- One of two long members, 244 mm apart, that carry the battery tray and winch of a radio-controlled barrow and hold the wheels' inner axle plates.
- Datum: mid-length, on the axis of the level middle part.
- Each end meets a 25 mm round tube that runs crosswise, 523 mm out and 30.7 mm up.
- The tray lies on top from -288 to +288. Round 25 mm posts meet it from below at -40 and +70, and from above at ±300.
- Axle plates, 6 mm thick, run along its underside from 90 to 500 mm out on both sides and follow its line.
- The winch's two crossbars meet it near one end, 403 and 477 mm out, where the seat must rise at 11°.
- The winch pulls 9 kN along that slope, 67 mm above the axis. It sits off centre, so the worse bearer takes 5.5 kN.
- Mud and rain; 200 a year.

The winch seat must rise at 11° and the ends must finish 30.7 mm up. That fixes the bend: 30.7 / tan 11° = 158 mm back from the end tube, so 365 mm from the middle. I make both ends alike, so the piece can't be fitted the wrong way round.

It is one length of 25 x 2 round tube in S355, bent twice at a radius of 65 mm. One continuous tube needs no joint beside the winch. Each end is then coped to a 25 mm circle and fits round the end tube for a full weld.

The direct pull is mild: 5,500 N / 144 mm² = 38 MPa. The couple isn't. If all 5.5 kN × 67 mm = 369 N m fell on one section of the bare tube, it would see about 480 MPa. So the tube relies on the axle plates below it, which must be welded along the sloping ends as well as the level part.

The part in CadQuery (millimetres):

```python
"""Bearer: x runs along it from mid-length, and y is up."""

import math
import cadquery as cq


def sin(degrees):
    return math.sin(math.radians(degrees))


def cos(degrees):
    return math.cos(math.radians(degrees))


def tan(degrees):
    return math.tan(math.radians(degrees))


SIDES = (-1, 1)
TUBE, TUBE_WALL, TUBE_BEND = 25, 2, 65
COPE_BACK = 5  # a coped end stops this short of the other tube's axis
GUARD_Z = 273
GUARD_KINK = 352
GUARD_END = 523
GUARD_RISE = 25
GUARD_END_Z = GUARD_Z + (GUARD_END - GUARD_KINK) * tan(GUARD_RISE)
BEARER_KINK = 365
BEARER_RISE = 11
BEARER_Z = GUARD_END_Z - (GUARD_END - BEARER_KINK) * tan(BEARER_RISE)

BEARER_TIP = (GUARD_END - COPE_BACK * cos(BEARER_RISE), GUARD_END_Z - BEARER_Z - COPE_BACK * sin(BEARER_RISE))

# Each bend starts and ends this far from its corner
BEND_LENGTH = TUBE_BEND * tan(BEARER_RISE / 2)
BEND_IN = BEARER_KINK - BEND_LENGTH
BEND_OUT = (BEARER_KINK + BEND_LENGTH * cos(BEARER_RISE), BEND_LENGTH * sin(BEARER_RISE))

BEARER_PATH = (
    cq.Workplane("XY")
    .moveTo(-BEARER_TIP[0], BEARER_TIP[1])
    .lineTo(-BEND_OUT[0], BEND_OUT[1])
    .tangentArcPoint((-BEND_IN, 0), relative=False)
    .lineTo(BEND_IN, 0)
    .tangentArcPoint(BEND_OUT, relative=False)
    .lineTo(*BEARER_TIP)
)

tube_end = cq.Plane(
    origin=(-BEARER_TIP[0], BEARER_TIP[1], 0),
    xDir=(0, 0, 1),
    normal=(cos(BEARER_RISE), -sin(BEARER_RISE), 0),
)
bearer = (
    cq.Workplane(tube_end)
    .circle(TUBE / 2)
    .circle(TUBE / 2 - TUBE_WALL)
    .sweep(BEARER_PATH)
)

# The tubes that the coped ends fit on
copes = (
    cq.Workplane("XY")
    .pushPoints([(s * GUARD_END, GUARD_END_Z - BEARER_Z) for s in SIDES])
    .circle(TUBE / 2)
    .extrude(2 * TUBE, both=True)
)

result = bearer.cut(copes)
```
